A rear axle is kept from moving sideways by one link across the truck. Design the lug that holds the link's pin on the axle; two stand as a fork with 130 mm between them.

The axle is a rolled shell of 700 mm outside radius, 40 mm thick and 1840 mm long between its end rings. From the middle of its crown, the 120 mm pin lies 350 mm up and 400 mm to the right, and points fore and aft. An opening in the shell, 920 mm long and centred, begins 134 mm ahead of the crown line. The link pushes and pulls with up to 800 kN on the pair, and the axle also rolls and pitches. Dust and mud are constant. Yearly need: 300.

Each lug takes 400 kN at a height of 350 mm: 140 kN·m that has to enter a 40 mm shell. On a short foot, say 300 mm, the nominal stress at the weld would be 140 x 10⁶ / (50 x 300² / 6) = 187 MPa, concentrated on the shell. So the foot runs 1720 mm, nearly from ring to ring and past the whole opening. It tapers to toes 10 to 16 mm high, 60 mm short of the rings, so that the stiffness fades out gently.

The plate is 50 mm S355, plasma cut. Pressure in the pin's hole is 400 000 / (120 x 50) = 67 MPa. A 135 mm radius round the pin leaves 75 mm of steel beside the hole.

At 50 mm thick, the front lug's outer face ends 115 mm ahead of the crown line, 19 mm short of the opening.

The round shell falls away under the foot: a square one would meet the shell at its inner face and stand 6.6 mm off it at its outer face, too wide a gap for a sound fillet weld. So the foot is cut with the torch tilted by 7.4 degrees, which sets its outer edge 6.5 mm lower than its inner one, and it lies within 0.6 mm of the shell. The two lugs are then of opposite hand, 150 of each a year: the program draws the front one, and the rear one is its mirror image.

The pin's hole is bored after welding, in line through both lugs. Four small holes near the foot clamp the plate for machining.

CAD program (build123d, mm):

```python
"""Link axle lug. Runs past the shell's opening, and tapers to a toe beside each end ring.

x runs to the left from the truck's middle, y up from the floor, and z ahead; the shell's crown lies at y = 2600.
This is the front lug; the rear one is its mirror image in z.
"""

import math
from build123d import *

AXLE_Z = 1900
ROOT_GAP = 0.1  # between curved faces that are welded
CLAMP_HOLE = 8.5  # holds a piece down on the mill
PINS = {80: (130, 40, 105, 95), 120: (130, 50, 150, 135), 200: (170, 60, 240, 200)}


def polar(r, angle):
    return r * math.cos(math.radians(angle)), r * math.sin(math.radians(angle))


def ear(before, centre, r, after):
    """The round end of a lug, between its tangents to two points."""
    angles = []
    for (x, y), way in ((before, 1), (after, -1)):
        dx, dy = x - centre[0], y - centre[1]
        angles.append(math.degrees(math.atan2(dy, dx) + way * math.acos(r / math.hypot(dx, dy))))
    sweep = (angles[1] - angles[0]) % 360
    first, middle, last = [(centre[0] + dx, centre[1] + dy) for dx, dy in (polar(r, angles[0] + sweep * f) for f in (0, 0.5, 1))]
    return [first, (*middle, r), (*last, r)]


def sketch(points, plane=Plane.XY):
    with BuildSketch(plane) as face:
        if all(len(p) == 2 for p in points):
            Polygon(*points, align=None)
        else:
            with BuildLine():
                for a, b in zip(points, points[1:] + points[:1]):
                    RadiusArc(a[:2], b[:2], -b[2]) if len(b) == 3 else Line(a[:2], b[:2])
            make_face()
    return face.sketch


def drill(holes):
    """The metal that such holes take away."""
    return [Solid.make_cylinder(d / 2, depth, Plane(mouth, z_dir=way)) for mouth, way, d, depth in holes]


def plate(outline, t, holes=(), windows=(), blind=()):
    """A flat plate about z = 0, with holes (x, y, d) and windows (x, y, width, height, corner radius)."""
    with BuildPart() as part:
        with BuildSketch(Plane.XY.offset(-t / 2)):
            add(sketch(outline))
            for size in {hole[2:] for hole in (*holes, *windows)}:
                with Locations(*[hole[:2] for hole in (*holes, *windows) if hole[2:] == size]):
                    Circle(size[0] / 2, mode=Mode.SUBTRACT) if len(size) == 1 else RectangleRounded(*size, mode=Mode.SUBTRACT)
        extrude(amount=t)
        if blind:
            add(drill(blind), mode=Mode.SUBTRACT)
    return part.part


def sized(points, d):
    return [(x, y, d) for x, y in points]


def lug(outline, pin, d, clamps, holes=(), t=None):
    """A plate of a pin's fork, bored for it."""
    return plate(outline, t or PINS[d][1], [(*pin, d), *sized(clamps, CLAMP_HOLE), *holes])


LINK_Z, LINK_ENDS = 2950, (-400, 450)  # the lateral link's pins, on the axle and on the frame
AXLE_R = 700
AXLE_HALF = 920
LUG_TOE = 10

foot, pin = AXLE_Z + math.sqrt((AXLE_R + ROOT_GAP) ** 2 - (PINS[120][0] / 2) ** 2), (LINK_ENDS[0], LINK_Z)
toe, knee, heel = AXLE_HALF - 60, (100, foot + 130), (-600, foot + 60)
low = foot - LUG_TOE  # deeper than the shell falls away under the lug; the foot is cut from this
outline = [(-toe, low), (toe, low), (toe, foot + LUG_TOE), knee, *ear(knee, pin, PINS[120][3], heel), heel, (-toe, foot + LUG_TOE)]

# The foot's plane touches the shell under the middle of the lug's thickness
ahead = (PINS[120][0] + PINS[120][1]) / 2
rise = math.sqrt((AXLE_R + ROOT_GAP) ** 2 - ahead**2)

with BuildPart() as part:
    add(lug(outline, pin, 120, [(y, foot + 70) for y in (-480, -400, -320, -240)]))
    split(bisect_by=Plane((0, AXLE_Z + rise, 0), z_dir=(0, rise, ahead)), keep=Keep.TOP)

result = part.part
```
